- The operator slides this sleeve along a fixed core to grip or release a slab held by vacuum.
- Core: 29.86 mm across. From its tank end, the datum: a plate at 0 and a hexagon at 91 mm are the stops. Four 3.5 mm holes from the tank lie at 50. A 28 mm waist with the pad's holes runs from 75.5 to 79.5, with ramps out to 73 and 82.
- Against the hexagon, tank and pad are joined. Against the plate, the tank is shut and the pad open to air. In between, the tank shuts first.
- A sprung button, reaching from 13.8 to 21.8 mm, must pop out behind the sleeve when it grips. Pressed in, it lets the sleeve pass over.
- Seals: three O-rings, 29.5 x 2 mm.
- At most 50 N by gloved hand; 80 kPa of vacuum; grit and water. 300 a year.

- It is turned from 6061 tube, with bore and grooves in one chucking so that they run true, and anodised blue so that it is easily found. It is 36 mm outside with a 30 mm bore.
- At 68 mm long it moves 91 - 68 = 23 mm, and just uncovers the button.
- The rings lie 24, 53 and 65 mm from the tank end. The first stays clear of the button. The middle one stands over the waist at 76 when gripping, and at 53 shuts off the tank's holes. The third seals at 88, and on release bares the pad's holes.
- The grooves are 33.4 mm across, which squeezes the 2 mm cord to 1.77 mm, or 12%. A ring is 33.5 mm outside, so it stays in its groove over the waist.
- Between the first two rings the bore is opened to at least 31.2 mm. That passes air through 64 mm2, against 38 mm2 in the core's four holes.

The model, in OpenSCAD:

```openscad
// Valve sleeve. Only at home, where the safety button locks it, does the middle O-ring stand over the waist and join tank and pad.
// Slid off, that ring shuts the tank before the third one reaches the waist and vents the pad.

$fn = 96;

EDGE = 0.5; // chamfer of turned pieces
CORE_D = 30;
SLIDE_D = 36;
SLIDE_L = 68;
RING_AT = [24, 53, 65];
RING_GROOVE = [33.4, 2.7];
RECESS = [27, 50]; // between the first two O-rings
RELIEF_D = 31.2;

floor_d = RING_GROOVE[0];
wide = RING_GROOVE[1];

// A tube with all four end rims chamfered.
module tube(d, bore, length) {
    wall = (d - bore) / 2;
    rotate_extrude()
        translate([bore / 2, 0])
            hull() {
                translate([EDGE, 0]) square([wall - 2 * EDGE, length]);
                translate([0, EDGE]) square([wall, length - 2 * EDGE]);
            }
}

// A cutter that widens the bore to d between two heights.
module widen(d, from, to) {
    translate([0, 0, from]) cylinder(d = d, h = to - from);
}

difference() {
    tube(SLIDE_D, CORE_D, SLIDE_L);
    for (z = RING_AT)
        widen(floor_d, z - wide / 2, z + wide / 2);
    widen(floor_d, RECESS[0], RECESS[1]);
    widen(RELIEF_D, RING_AT[0], RING_AT[1]);
}
```
